When the user pulls a blower's starter rope, this part turns the pull into rotation and drives two pawls.

Datum: the crank axis, and the rim of the engine's starter cup; z counts toward the starter housing.
- It runs on a fixed post, 12.0 mm thick at z −3.7 and 12.35 mm at z 19.
- Rope: 3.5 mm thick, 800 mm of pull, up to 150 N. It is knotted at its inner end.
- The housing's wall round it has a radius of 40.2 mm.
- Pawls: 5 mm thick, with 9 mm eyes bored 5.2 mm, centred 18 mm either side of the axis, from z −3.3 to 1.7. Each eye pushes back with about 170 N, in a line that passes 16 mm from the axis.
- A spiral rewind spring lies from z 11.2 to 18.2, outside a radius of 10 mm. Its inner end is a straight tab, 0.5 mm thick, 2.5 mm beside the axis.

It has to run dry, in dust. 30,000 a year.

A dry bearing on a plastic post asks for acetal, which slides well and moulds precisely. The bore tapers with the post, so the play stays at 0.14 mm all round over its whole length of 22 mm.

The rope lies in a single stack in a groove 4.2 mm wide at its root, too narrow for two turns side by side. From a root radius of 20 mm, 4.4 turns at a mean radius of 29 mm give the 800 mm, and the outermost turn's centre lies at about 36 mm. The flanges reach 39 mm, 1.2 mm from the wall, so the rope can't slip over them. Two slides form the groove.

The pawls turn on 5 mm pegs. The rope's 150 N at 36 mm make 5.4 Nm, which the two eyes, pushing 16 mm from the axis, share at about 170 N each. A curved wall behind each eye backs the peg, which bends by 0.05 mm at most before the eye meets the wall. Even alone, the wall would see about 40 MPa at its root, and acetal yields at about 65 MPa.

The hub runs on through the spring, with a 1.4 mm slot and a lead-in for the tab. The rope passes a notch in the groove's root, and its knot sinks into a 7.5 mm hole.

CAD program (CadQuery, mm):

```python
"""Reel, on the crank axis. The rim of the starter cup, the brief's z 0, lies at z 177.5 here; z counts the same way."""

import math
import cadquery as cq

STARTER_TOP = 200
REEL_R = 39
REEL_Z = 179.5
KNOT_AT = (0, 13.4)
PAWL_AT = (18, 0)
PAWL_Z = 174.2
POST_ROOT = STARTER_TOP - 3.5
COIL_Z = 188.7
TAB_R = 2.5


def pocket(width, length, at, z0, z1, draft):
    """A rectangular pocket, sized at z0, that narrows by its draft down to z1."""
    return (
        cq.Workplane("XY", origin=(*at, z0))
        .rect(width, length)
        .extrude(z1 - z0, taper=draft)
    )


reel = (
    cq.Workplane("XZ")
    .polyline([
        (6.12, PAWL_Z - 0.2), (8.8, PAWL_Z - 0.2), (9, REEL_Z), (REEL_R, REEL_Z),
        (REEL_R, REEL_Z + 1.8), (20, REEL_Z + 2.1), (20, REEL_Z + 6.3), (REEL_R, REEL_Z + 6.6),
        (REEL_R, REEL_Z + 8.4), (17.8, REEL_Z + 8.4), (17.6, REEL_Z + 2.2), (9.2, REEL_Z + 2.2),
        (9, POST_ROOT - 0.3), (6.32, POST_ROOT - 0.3),
    ])
    .close()
    .revolve(360, (0, 0), (0, 1))
)

pins = (
    cq.Workplane("XY", origin=(0, 0, REEL_Z))
    .pushPoints([(s * PAWL_AT[0], 0) for s in (1, -1)])
    .circle(5 / 2)
    .extrude(PAWL_Z - REEL_Z)
)
reel = reel.union(pins)

# takes the pawl's thrust
backrest = (
    cq.Workplane("XZ")
    .polyline([(4.65, PAWL_Z), (7.9, PAWL_Z), (8, REEL_Z), (4.6, REEL_Z)])
    .close()
    .revolve(100, (0, 0), (0, 1))
    .rotate((0, 0, 0), (0, 0, 1), 60)
    .translate((*PAWL_AT, 0))
)
for a in (0, 180):
    reel = reel.union(backrest.rotate((0, 0, 0), (0, 0, 1), a))

# takes the spring's inner end, with a lead-in
reel = reel.cut(pocket(1.4, 7, (-TAB_R, -8.5), STARTER_TOP, COIL_Z - 0.1, 0.5))
reel = reel.cut(pocket(4.4, 10, (-TAB_R, -8), POST_ROOT, POST_ROOT - 2.5, 35))

# the rope passes the notch, and its knot sinks into the hole
reel = reel.cut(pocket(4, 5, (0, 18.5), REEL_Z + 9, REEL_Z + 2.2, 0.5))
knot_hole = cq.Solid.makeCone(
    7.5 / 2 - 3 * math.tan(math.radians(1)), 7.5 / 2, 3, cq.Vector(*KNOT_AT, REEL_Z), cq.Vector(0, 0, 1)
)
reel = reel.cut(cq.Workplane(obj=knot_hole))

result = reel
```
